If a robot's elbow overruns its travel, this part has to stop it and spare the castings. It may be ruined in doing so, and a fitter then replaces it.

It is fixed to the upper arm. Distances are from the elbow axis, along a line that points at it. The arm has a machined seat, 30 × 104, centred at 186. In it are two M8 threads at ±18 and two 12 mm dowels at ±37 that stand 12 out.

Cast aluminium lugs turn with the elbow. They begin at about radius 102, the shorter one ends at 111.5, and they are 32 and 36 long. Their end faces are parallel to the lug's own centre line. They cover heights 3 to 20 above the seat, and at 20 a wall sweeps past. Inside them, from the seat's height up, turns the flange of the elbow's reducer, of radius 100.

From full speed there are about 207 J to absorb, at no more than 17 kN. Slow touches meet a 15 × 6 × 2 urethane pad on each side. 300 a year, plus spares.

To absorb 207 J the part must bend a long way, so it is a finger of S235 plate, 15.88 thick. It widens from 13 mm at the neck to 29 at the root. Width squared over distance from the blow is 12.1 at the neck and 12.6 at the root, and sinks to 10.6 between them, at 135. There it goes plastic first, near 10 kN, and as it hardens the bend spreads along its length. It should harden to about 17, which a test must confirm.

The head reaches in to 102, which leaves 2 to the reducer's flange. Its flanks slope 14°, the angle at which they lie flat on the lugs' ends, and are 7 long to take the pads.

Plasma cutting leaves a hard edge that could crack in the bend, so it is milled off. The screw heads are sunk 8.6, since only 4 mm remain to the wall. The dowel holes are 12.1, so that a new finger slips on, with 6 mm vents. Those 4 mm are too few to lift it off the dowels, so the elbow has to be drawn back first.

CAD program (build123d, mm):

```python
"""J3 stop dog."""

import math
from dataclasses import dataclass
from types import SimpleNamespace as Sizes
from build123d import *

PITCH = {3: 0.5, 4: 0.7, 5: 0.8, 6: 1.0, 8: 1.25, 10: 1.5, 12: 1.75}
CLEAR = {3: 3.4, 4: 4.5, 5: 5.5, 6: 6.6, 8: 9.0, 10: 11.0, 12: 13.5}
PX, PY, PZ = Vector(1, 0, 0), Vector(0, 1, 0), Vector(0, 0, 1)


def facing(origin, normal):
    """The plane through origin that looks along normal, with its x along the piece's x (or y, if it looks along x)."""
    return Plane(origin, x_dir=PY if abs(Vector(normal).X) > 0.5 else PX, z_dir=normal)


@dataclass
class Holes:
    """Like holes that start on a plane and run against its normal. A tapped hole's d and depth are its thread's."""
    on: Plane
    at: list
    d: float
    depth: float
    kind: str = "plain"  # plain, tapped or reamed
    through: bool = False
    sink: tuple = ()     # counterbore: diameter, depth
    fine: float = 0.0    # a pitch that is not the usual one
    flat: bool = False   # a floor without the drill's point

    @property
    def pitch(self):
        return (self.fine or PITCH[self.d]) if self.kind == "tapped" else 0

    @property
    def drill(self):
        if self.kind == "tapped":
            return math.floor((self.d - self.pitch) * 10 + 0.6) / 10
        return self.d - 0.2 * (self.kind == "reamed")

    @property
    def drilled(self):
        """How deep the drill's full diameter goes."""
        extra = {"tapped": 2 * self.pitch, "reamed": 0.5, "plain": 0}[self.kind]
        return self.depth + (0 if self.through or self.flat else extra)

    def seats(self, lift=0.0):
        """Where the heads of the screws bear."""
        return [self.on.location * Pos(x, y, lift - (self.sink[1] if self.sink else 0)) for x, y in self.at]

    def threads(self):
        ends = [[list(self.on.from_local_coords((x, y, z))) for z in (0, -self.depth)] for x, y in self.at]
        return [{"male": False, "d": self.d, "pitch": self.pitch, "from": a, "to": b} for a, b in ends]


def passing(on, at, size, depth, sink=()):
    """Clearance holes for screws of that size."""
    return Holes(on, at, CLEAR[size], depth, "plain", True, sink)


DOG = Sizes(r=138, foot=(72, 24, 20), bolts=[(-26, 0), (26, 0)], root=18, tip=11, fillet=6.5, knee=60, height=74, nose=(20, 38))
ARM_DOG = {2: Sizes(angle=-4, tip=131, head=24.5, neck=(149, 18.5), root=(194, 35), foot=(32, 118), bolts=25, dowels=45),
           3: Sizes(angle=172.8, tip=102, head=17, neck=(120, 13), root=(173, 29), foot=(26, 100), bolts=18, dowels=37)}
DOG_PLATE = Sizes(thick=15.88, nose=7, flank=14, seat=2, rib=14, sink=(14, 8.6), dowel=(12, 24), vent=6)  # flank: degrees, at which the head lies flat on a lug
DOG_SLIP = 0.1  # the dowels are tight in the arm; the dog, which is renewed after a blow, slips over them


def on_foot(n, *offsets):
    dog = ARM_DOG[n]
    return [(dog.root[0] + dog.foot[0] / 2, y) for offset in offsets for y in sorted({-offset, offset})]


def prism(face, z0, z1, on=Plane.XY, mode=Mode.ADD, taper=0.0):
    with BuildSketch(on.offset(z0)) as outline:
        add(face)
    extrude(outline.sketch, z1 - z0, taper=taper, mode=mode)


def polygon(points):
    """The face within these corners, looking up."""
    area = sum(a[0] * b[1] - b[0] * a[1] for a, b in zip(points, [*points[1:], points[0]]))
    return Face(Wire.make_polygon([Vector(*p) for p in (points if area > 0 else points[::-1])]))


def drill(*patterns):
    for h in patterns:
        r, top = h.drill / 2, 1 if h.through else 0.2
        side = [(h.d / 2, top), (h.d / 2, -h.depth - 0.5 * h.through)]
        if h.sink:
            side[:1] = [(h.sink[0] / 2, top), (h.sink[0] / 2, -h.sink[1]), (h.d / 2, -h.sink[1])]
        if not h.through:
            side += [(r, -h.depth)] * (r < h.d / 2) + [(r, -h.drilled)] * (h.drilled > h.depth)
        point = 0 if h.through or h.flat else r / math.tan(math.radians(70))
        cutter = Solid.revolve(Plane.XZ.location * polygon([(0, top), *side, (0, side[-1][1] - point)]), 360, Axis.Z)
        add([h.on.location * Pos(x, y) * cutter for x, y in h.at], mode=Mode.SUBTRACT)


def dog_flank(n):
    """The two ends of the head's flank: at the tip and at the shoulder."""
    dog, nose = ARM_DOG[n], DOG_PLATE.nose
    return (dog.tip, dog.head / 2 - nose * math.tan(math.radians(DOG_PLATE.flank))), (dog.tip + nose, dog.head / 2)


def arm_dog_outline(n):
    dog = ARM_DOG[n]
    (root, width), (length, span) = dog.root, dog.foot
    half = [*dog_flank(n), (dog.neck[0], dog.neck[1] / 2), (root, width / 2), (root, span / 2), (root + length, span / 2)]
    with BuildSketch() as outline:
        add(polygon([(x, side * y) for side in (1, -1) for x, y in half[::side]]))
        fillet([v for v in outline.vertices() if v.X > dog.neck[0] - 1], DOG.fillet)
    return outline.face()


def arm_dog_holes(n):
    """For the screws, and for the dowels, which the dog shuts in but for a vent."""
    p, top, dowels = DOG_PLATE, facing((0, 0, DOG_PLATE.thick), PZ), on_foot(n, ARM_DOG[n].dowels)
    return (passing(top, on_foot(n, ARM_DOG[n].bolts), 8, p.thick, p.sink),
            Holes(facing((0, 0, 0), -PZ), dowels, p.dowel[0] + DOG_SLIP, p.dowel[1] / 2 + 0.5, "reamed"), Holes(top, dowels, p.vent, p.thick, through=True))


n = 3

with BuildPart() as part:
    prism(arm_dog_outline(n), 0, DOG_PLATE.thick)
    drill(*arm_dog_holes(n))

result = part.part
```
